Lid for the cable end of a thermocouple socket. Datum: mating face (x = 0), centreline (y = 0), back (z = 0), all in mm.

- The body is 25.4 long and 16 wide, with 2 mm radii at the cable end. Its top is at z = 8 up to x = 13.1, at 6 up to x = 18, and at 4 beyond. Each side has three upright flutes, of 1.5 radius and 0.5 deep, at x = 11.6, 14.7 and 17.8. The lid completes the block, flutes included.
- Terminal screw heads at x = 16.2, y = ±3.95 are 4.0 across and reach z = 6.8. They are live.
- Threaded inserts at x = 22.3, y = ±5 run from z = 4.0 down to 1.5, for M2 x 5 screws with heads 4.0 across and 1.6 high.
- A rubber grommet, 4.2 across with a 5.4 flange at x = 20.1 to 21.1, is centred at z = 4. The lid squeezes it into a 4.0 hole.

It is opened to wire the cable and sees 100 °C. 5,000 a year.

The lid must insulate, close the cable clamp and follow a stepped joint, which suits an injection moulding in glass-filled nylon. It is parted at the outer face, with 0.6° draft.

Its underside steps from z = 6 to z = 4 to match the body, with 0.1 mm of gap at the upright faces so that it seats on the flats. A recess 5.2 mm long and 12.9 mm wide clears both terminal heads. Its roof at z = 7.2 leaves 0.4 mm above them and 0.8 mm of nylon over live metal.

Counterbores 4.6 mm wide and 1.7 mm deep sink the screw heads 0.1 mm below the surface. With 2.3 mm of lid under each head, an M2 x 5 screw passes right through its insert. Half of a 4.0 mm hole with a 5.6 mm groove presses the grommet onto the cable.

CAD program (CadQuery, mm):

```python
"""Socket cover."""

from math import radians, tan
import cadquery as cq

BLADE_PITCH = 7.9
SOCKET_L, SOCKET_W, SOCKET_H = 25.4, 16.0, 8.0
TAIL_R, DRAFT = 2.0, 0.6
SLOPE = tan(radians(DRAFT))
SEAM_X, STEP_X, LEDGE_Z, DECK_Z, SEAM_GAP = 13.1, 18.0, 6.0, 4.0, 0.1
FLUTE_X, FLUTE_PITCH, FLUTES, FLUTE_R, FLUTE_DEPTH = 14.7, 3.1, 3, 1.5, 0.5
COVER_SCREW_X, COVER_SCREW_PITCH, COUNTERBORE_D, SCREW_SEAT_Z = 22.3, 10.0, 4.6, 6.3
POCKET_W = 5.0
POCKET_R = 0.3
ROOM_X, ROOM_L, ROOM_Z, ROOM_R = 14.0, 5.2, 7.2, 0.6  # room for the screw heads on their conductors
CABLE_D, GROOVE_D, GROOVE_X, GROOVE_L = 4.0, 5.6, 20.0, 1.2  # cable entry, and the groove for the grommet's flange
COVER_SCREWS = [(COVER_SCREW_X, side * COVER_SCREW_PITCH / 2) for side in (-1, 1)]
CLEAR_D = 2.4


def socket_body():
    height = SOCKET_H - DECK_Z
    body = (
        cq.Workplane("XY", origin=(SOCKET_L / 2, 0, SOCKET_H))
        .sketch()
        .rect(SOCKET_L, SOCKET_W)
        .vertices(">X")
        .fillet(TAIL_R)
        .finalize()
        .extrude(-height, taper=DRAFT)
    )
    flute = cq.Solid.makeCone(FLUTE_R + height * SLOPE, FLUTE_R, height)
    flutes = (
        cq.Workplane("XY", origin=(FLUTE_X, 0, DECK_Z))
        .rarray(FLUTE_PITCH, SOCKET_W + 2 * (FLUTE_R - FLUTE_DEPTH), FLUTES, 2)
        .eachpoint(lambda loc: flute.moved(loc), True)
    )
    return body.cut(flutes)


def cover_side(gap):
    """The stepped part of the socket's side that belongs to the cover."""
    seam, step, lean = SEAM_X + gap, STEP_X + gap, (SOCKET_H - LEDGE_Z) * SLOPE
    return cq.Workplane("XZ").polyline([
        (seam - lean, SOCKET_H), (seam, LEDGE_Z), (step - lean, LEDGE_Z), (step, DECK_Z),
        (SOCKET_L, DECK_Z), (SOCKET_L, SOCKET_H),
    ]).close()


def cable_entry():
    entry = cq.Workplane("YZ", origin=(STEP_X, 0, DECK_Z)).circle(CABLE_D / 2).extrude(SOCKET_L)
    groove = cq.Workplane("YZ", origin=(GROOVE_X, 0, DECK_Z)).circle(GROOVE_D / 2).extrude(GROOVE_L)
    return entry.union(groove)


room = (
    cq.Workplane("XY", origin=(ROOM_X + ROOM_L / 2, 0, DECK_Z))
    .sketch()
    .rect(ROOM_L, BLADE_PITCH + POCKET_W)
    .vertices()
    .fillet(ROOM_R)
    .finalize()
    .extrude(ROOM_Z - DECK_Z, taper=DRAFT)
    .faces(">Z")
    .edges()
    .fillet(POCKET_R)
)

cover = (
    socket_body()
    .intersect(cover_side(SEAM_GAP).extrude(SOCKET_W, both=True))
    .cut(room)
    .cut(cable_entry())
)

result = (
    cover.copyWorkplane(cq.Workplane("XY", origin=(0, 0, SOCKET_H)))
    .pushPoints(COVER_SCREWS)
    .cboreHole(CLEAR_D, COUNTERBORE_D, SOCKET_H - SCREW_SEAT_Z)
)
```
